- Joins two horizontal sills and one upright at a bottom corner of a clear dust hood that stands on a bench.
- Datum: the corner where the two outer faces meet the bench. Each sill begins 30 mm along its face; the upright begins 33 mm up.
- Sills: hollow, 30 wide x 33 mm high, walls 2 mm, R3 on the lower outer edge, one pane groove in the top. Upright: hollow, 30 x 30 mm, walls 2 mm, R20 on its outer edge, a groove in both inner faces.
- Every groove is 5.6 mm wide and 9 mm deep, centred 11 mm from the outer face, with 2 mm walls round it inside.
- Each member has, in a grooved face, a 3.4 mm hole for a 2.9 x 9.5 mm tapping screw, 12 mm from its end and 22 mm from its outer face.
- When two people lift the hood, up to 110 N pass through one joint.
- 240 a year; no money for moulds. Visible, white.

Three hollow spigots at right angles, each slotted round a groove, would need a costly mould with slides. At 240 a year I print the corner in PA12 powder and paint it.

The visible block is 30 x 30 x 33 mm and fills the space between the members. Its upright outer edge has R20, to continue the upright's shape. Its lower edges stay square, and stand up to 1.2 mm proud of the sills' R3, down at the bench.

Each spigot enters its member by 25 mm and follows the inside with 0.2 mm of room. It goes past the screw hole at 12 mm and keeps the joint square. Block and spigots are hollow with 2.5 mm walls. They open into one another and through the spigots' ends, so loose powder can be shaken out.

A solid boss, 11.8 mm wide with the spigot's walls, stands under each screw, with a 2.3 mm pilot. The screw has about 5 mm of full thread in it: 110 / (2.9 x 5) = 7.6 N/mm², which is little for PA12.

CAD program (CadQuery, mm):

```python
"""Foot corner."""

import cadquery as cq

CORE = {2.5: 2.05, 3: 2.5, 4: 3.3, 5: 4.2, 6: 5, 8: 6.8, 12: 10.5, 6.35: 5.5, 2.2: 1.8, 2.9: 2.3}
MEMBER, MEMBER_ROUND, MEMBER_WALL, SILL_HIGH = 30, 20, 2, 33
GROOVE_AT, GROOVE_WIDE, GROOVE_DEEP = 11, 5.6, 9
SPIGOT, SPIGOT_PLAY, SPIGOT_SCREW = 25, 0.2, (22, 12)  # the screw: from the outer face, from the member's end
CORNER_WALL, SCREW_BOSS = 2.5, (10, 14)  # the corners are hollow, and open through their spigots


def member_outline(sill, inset):
    """The outline of a hood member about its outer corner, drawn in by inset."""
    high = SILL_HIGH if sill else MEMBER
    wide, deep = GROOVE_WIDE + 2 * inset, 2 * (GROOVE_DEEP + inset)
    shape = (
        cq.Sketch()
        .push([(MEMBER / 2, high / 2)])
        .rect(MEMBER - 2 * inset, high - 2 * inset)
        .reset()
        .vertices("<X and <Y")
        .fillet(max((3 if sill else MEMBER_ROUND) - inset, 0.8))
        .reset()
        .push([(GROOVE_AT, high)])
        .rect(wide, deep, mode="s")
        .reset()
    )
    if not sill:
        shape = shape.push([(MEMBER, GROOVE_AT)]).rect(deep, wide, mode="s").reset()
    return shape


def spigot(body, plane, way, sill=False):
    """A corner's hollow spigot along the normal of a plane, with the boss and pilot for its screw."""
    high, inset = SILL_HIGH if sill else MEMBER, MEMBER_WALL + SPIGOT_PLAY
    outside = cq.Workplane(plane).placeSketch(member_outline(sill, inset)).extrude(way * SPIGOT)
    core = (
        member_outline(sill, inset + CORNER_WALL)
        .push([(SPIGOT_SCREW[0], high)])
        .rect(SCREW_BOSS[0], 2 * SCREW_BOSS[1], mode="s")
        .reset()
    )
    hollow = (
        cq.Workplane(plane)
        .workplane(offset=way * SPIGOT)
        .placeSketch(core)
        .extrude(-way * (SPIGOT + 2 * CORNER_WALL))
    )
    screw_at = plane.toWorldCoords((SPIGOT_SCREW[0], high, way * SPIGOT_SCREW[1]))
    pilot = (
        cq.Workplane(cq.Plane(origin=screw_at, xDir=plane.xDir, normal=plane.yDir))
        .circle(CORE[2.9] / 2)
        .extrude(-12)
    )
    return body.union(outside).cut(hollow).cut(pilot)


def corner_body(inset):
    """A corner's block. At the foot only its upright outer edge is rounded, like the upright's."""
    side = MEMBER - 2 * inset
    return (
        cq.Workplane("XY")
        .box(side, side, SILL_HIGH - 2 * inset, centered=False)
        .edges("|Z and <X and <Y")
        .fillet(MEMBER_ROUND - inset)
        .translate((inset, inset, inset))
    )


corner = corner_body(0).cut(corner_body(CORNER_WALL))
corner = spigot(corner, cq.Plane((MEMBER, 0, 0), (0, 1, 0), (1, 0, 0)), 1, sill=True)
corner = spigot(corner, cq.Plane((0, MEMBER, 0), (1, 0, 0), (0, -1, 0)), -1, sill=True)
corner = spigot(corner, cq.Plane((0, 0, SILL_HIGH), (1, 0, 0), (0, 0, 1)), 1)

result = corner
```
